The stem carries the sealing washer of a small foot valve and keeps it square to its seat. Take the washer's sealing face as 0, positive toward the inlet. The washer is rubber, 1.5 mm thick with a 6 mm bore, and wants 10 to 25% squeeze against a plastic backing disc whose face lies at -1.5 mm. That disc has a 4.5 mm bore, runs back to -7.9 mm and has to be fixed to the stem for good. Two 4.2 mm guide holes lie at -13.45 to -11.65 mm and at 7.95 to 10.05 mm. The stem slides 3.75 mm toward the outlet and must then stay short of the outlet face at -25.45 mm. The seat bore is 14 mm. The disc passes its load to the washer; the stem sees only clamping and about 30 N of water pressure. It lives in sandy water, and both ends are entered by hand, 200,000 times a year.

With so little load, an injection moulded PA6 stem is enough, and it can be welded to a plastic disc. It is parted and gated at the flange's rim, away from the guide pins.

The flange is 10 mm across, so it passes the 14 mm seat with 2 mm to spare all round. A 6.2 mm collar stretches the washer's bore slightly and stands 1.25 mm high. The disc lands on it, which fixes the squeeze at 17%. Behind it a 5 mm land, 2.2 mm long, overlaps the disc's bore by 0.25 mm a side; this is the plastic that an ultrasonic weld melts.

The pins are 4 mm at the root and taper with 0.5 degrees of draft, which leaves play for grit and swelling. The tail's straight part runs to 13.5 mm, so at full lift 1.8 mm of it is still guided. A pointed tail and a 3 mm rounded tip find their holes easily.

The model, in CadQuery:

```python
"""Stem."""

from math import radians, tan
import cadquery as cq

BODY_L = 33
MOULD_DRAFT = 0.5
SPIGOT_L = 7.2
LIP_H = 0.35
TIP_Z, TIP_D, TIP_L, TIP_FILLET, PIN_D = 5, 3, 1.6, 0.6, 4
TAIL_L, POINT_D, POINT_L = 15.5, 1.8, 2
WELD_D = 5
WELD_L = 2.2
STEM_FLANGE_D, STEM_FLANGE_T, STEM_COLLAR_D = 10, 1.5, 6.2
WASHER_T = 1.5
CLAMPED_T = 1.25
SEAT_Z = BODY_L - SPIGOT_L - LIP_H


def slope(angle):
    return tan(radians(angle))


def drafted(d, length):
    """The radius of a moulded round of diameter d, so far along the draw."""
    return d / 2 - length * slope(MOULD_DRAFT)


tip_z, weld_z, flange_z = TIP_Z - SEAT_Z, -WASHER_T - WELD_L, CLAMPED_T - WASHER_T
cone_z, back_z, point_z = tip_z + TIP_L + (PIN_D - TIP_D) / 2, flange_z + STEM_FLANGE_T, TAIL_L - POINT_L
stem = (
    cq.Workplane("XZ")
    .polyline([
        (0, tip_z), (drafted(TIP_D, TIP_L), tip_z), (TIP_D / 2, tip_z + TIP_L),
        (drafted(PIN_D, weld_z - cone_z), cone_z), (PIN_D / 2, weld_z - (WELD_D - PIN_D) / 2),  # outlet pin
        (drafted(WELD_D, WELD_L), weld_z), (WELD_D / 2, -WASHER_T),  # land for the weld, with its lead-in
        (drafted(STEM_COLLAR_D, CLAMPED_T), -WASHER_T), (STEM_COLLAR_D / 2, flange_z),  # collar in the washer
        (drafted(STEM_FLANGE_D, STEM_FLANGE_T), flange_z), (STEM_FLANGE_D / 2, back_z),
        (PIN_D / 2, back_z), (drafted(PIN_D, point_z - back_z), point_z), (POINT_D / 2, TAIL_L), (0, TAIL_L),  # inlet pin
    ])
    .close()
    .revolve(360, (0, 0, 0), (0, 1, 0))
    .edges("<Z or >Z")
    .fillet(TIP_FILLET)
)

result = stem
```
